Sixty times a year we need a support for the front screw of a drone's battery hatch. The screw is an M4 on the fuselage's centreline, and it goes into a threaded insert 6 mm long. Take as datum the top of the equipment deck, under the middle of a circuit board 124 mm long and 150 mm wide. The screw enters the skin 29 mm behind that point and about 119 mm above the deck. It stands square to the skin, which rises aft at about 17 degrees there and is 1.5 mm thick. The part stands on the deck beside the board and may not touch it, and the space above the board is needed for its wiring. Air suction and the seal pull on the screw with up to 40 N.

The screw sits over the middle of a board that can't be drilled or covered, so the support has to be a portal with one foot on each side. I print it in sintered nylon, which gives the tilted screw seat and the legs in one piece.

The legs stand 79 mm from the centreline, 4 mm clear of the board's edge. They spread to feet 16 mm wide for the glue. From their tops the beam rises to the middle, which keeps the space below open.

The portal is 8 mm thick and the beam 12 mm deep at its middle. If I treat it as a simple beam of 158 mm, 40 N gives 1.6 N m on 192 mm³, or about 8 MPa, which is low for this nylon. An 11 mm boss, square to the skin, rises 7 mm above the beam and holds the whole insert, with 3 mm of nylon round its 5 mm hole.

The part in CadQuery (millimetres):

```python
"""Hatch post. A portal over the power board that takes the front hatch's crown screw.

x runs aft from the drone's nose, y to the right and z up from the floor it stands on. The brief's datum,
the deck's top under the middle of the board, lies at (190, 0, 253).
"""

import math
import cadquery as cq

BOND = 0.12  # glue line under a formed skin
PLATE = 2
HULL_ROWS = [
    (0, 5, 263, 253, 2.0), (40, 38, 294, 224, 2.1), (100, 78, 326, 201, 2.2), (200, 118, 366, 182, 2.25),
    (330, 135, 397, 171, 2.3), (480, 131, 408, 167, 2.35), (640, 115, 403, 171, 2.35), (800, 94, 386, 179, 2.3),
    (950, 75, 366, 189, 2.25), (1100, 59, 345, 202, 2.15), (1250, 47, 326, 214, 2.05), (1450, 38, 305, 225, 2.0),
    (1600, 33, 294, 228, 2.0), (1680, 31, 291, 229, 2.0), (1720, 30.5, 290.5, 229.5, 2.0),
]
HULL_WALL = 1.5
CROWN_SCREW_X = 219
NOSE_DECK_Z = 251
POWER_BOARD = (124, 150)


def smooth(rows):
    """A cubic spline through rows (x, a, b, ...), as a function of x."""
    xs = [row[0] for row in rows]
    gaps = [b - a for a, b in zip(xs, xs[1:])]
    columns = []
    for values in list(zip(*rows))[1:]:
        rates = [(b - a) / h for a, b, h in zip(values, values[1:], gaps)]
        slopes = [rates[0], *(2 * p * q / (p + q) if p * q > 0 else 0 for p, q in zip(rates, rates[1:])), rates[-1]]
        for _ in range(30):
            slopes[0], slopes[-1] = (3 * rates[0] - slopes[1]) / 2, (3 * rates[-1] - slopes[-2]) / 2
            for k in range(1, len(gaps)):
                a, b = gaps[k - 1], gaps[k]
                slopes[k] = (b * (3 * rates[k - 1] - slopes[k - 1]) + a * (3 * rates[k] - slopes[k + 1])) / (2 * (a + b))
        columns.append((values, slopes))

    def at(x):
        k = min(max(sum(knot <= x for knot in xs) - 1, 0), len(gaps) - 1)
        h, t = gaps[k], (x - xs[k]) / gaps[k]
        return [(1 - t) ** 2 * ((1 + 2 * t) * v[k] + t * h * m[k]) + t * t * ((3 - 2 * t) * v[k + 1] + (t - 1) * h * m[k + 1])
                for v, m in columns]

    return at


HULL = smooth([(math.sqrt(x + 15), *rest) for x, *rest in HULL_ROWS])


def crown(x):
    """The height of the fuselage's crown at x."""
    return HULL(math.sqrt(x + 15))[1]


def crown_seat(x, inset=0):
    """A frame on the crown of the fuselage, moved in by inset: z points out, x aft."""
    rise = crown(x + 1) - crown(x - 1)
    normal = cq.Vector(-rise, 0, 2).normalized()
    return cq.Plane(cq.Vector(x, 0, crown(x)) - normal * inset, xDir=(2, 0, rise), normal=normal)


INSIDE = HULL_WALL + BOND  # from the outside of the fuselage to what is glued into it

seat, foot, half = crown_seat(CROWN_SCREW_X, INSIDE), NOSE_DECK_Z + PLATE, POWER_BOARD[1] / 2 + 4
top = seat.origin.z - 7
right = [(half, foot + 53), (half, foot), (half + 16, foot), (half + 16, foot + 3), (half + 7, foot + 8),
         (half + 7, foot + 58), (10, top)]
left = [(-y, z) for y, z in reversed(right)]

portal = (
    cq.Workplane("YZ", origin=(CROWN_SCREW_X - 2, 0, 0))
    .polyline([(0, top - 12), *right, *left])
    .close()
    .extrude(8)
)
boss = cq.Workplane(seat).circle(11 / 2).extrude(-15)

# A seat for a heat-set insert, with room for the screw's tip
insert_hole = cq.Workplane(seat).circle(5 / 2).extrude(-6)
tip_hole = cq.Workplane(seat).circle(4.4 / 2).extrude(-10)

result = portal.union(boss).cut(insert_hole).cut(tip_hole)
```
